On a drone's camera gimbal, the roll motor sits 13 mm in front of the bar that carries it. This piece fills the gap and sets the motor's axis, which must line up with a bearing on the far side of the gimbal.

Interfaces, along the roll axis from the bar's face:
1. Bar: 8 mm thick, with a 14 mm hole through it and a round pad 29 mm across.
2. Motor base, at 13 mm: 40 mm across, with a 14 mm centring recess 1.5 mm deep. The end of the motor's shaft and its circlip, 10.8 mm across, turn inside the recess, from 0.6 mm below its mouth.
3. Four M3 screws on a 20 mm circle run from the bar into the motor.

It holds 0.3 N m of motor torque and about 21 N across the axis in a hard landing. Every gram counts in flight. One goes into each aircraft, 50 a year.

Screws in clearance holes would let the motor sit up to 0.2 mm off line, so the spacer centres it itself. Each end has a 13.98 mm spigot for the 14 mm recesses: 2 mm long into the bar, and 1.3 mm into the motor, short of the recess's 1.5 mm floor so that the flat faces meet first.

It is turned from 6061-T6, since everything that matters is round and on one axis, and then drilled for the screws. The body is 28 mm across, just inside the bar's pad, and has a 12 mm bore, which clears the turning circlip by 0.6 mm all round. That leaves 2.3 mm of metal both inside and outside the 3.4 mm screw holes, and takes about 5 g out of the middle. The screws clamp the faces, and friction carries the small torque.

The part in CadQuery (millimetres):

```python
"""Motor spacer."""

import math
import cadquery as cq

clear = {2: 2.4, 2.5: 2.9, 3: 3.4, 4: 4.5}  # ISO 273 clearance holes
lead_in = 0.3
gimbal_length = 24
gimbal_bolts = 20
bar_in = 40
disc_d = 29
stator_recess = 14
pilot_play = 0.02
mast_thickness = 6


def turned(profile):
    """A round piece from its (diameter, z) profile."""
    return (
        cq.Workplane("XZ")
        .polyline([(d / 2, z) for d, z in profile])
        .close()
        .revolve(360, (0, 0, 0), (0, 1, 0))
    )


def spigot(bore, end, root):
    """A pilot for that bore, from its chamfered end to its root."""
    d = bore - pilot_play
    return [(d - 2 * lead_in, end), (d, end + math.copysign(lead_in, root - end)), (d, root)]


spacer_length = bar_in - mast_thickness / 2 - gimbal_length
motor_spacer_profile = ([(12, -2)] + spigot(stator_recess, -2, 0) + [(disc_d - 1, 0), (disc_d - 1, spacer_length)]
                        + spigot(stator_recess, spacer_length + 1.3, spacer_length)[::-1] + [(12, spacer_length + 1.3)])

bolt_holes = (
    cq.Workplane("XY")
    .polarArray(gimbal_bolts / 2, 45, 360, 4)
    .circle(clear[3] / 2)
    .extrude(20, both=True)
)

result = turned(motor_spacer_profile).cut(bolt_holes)
```
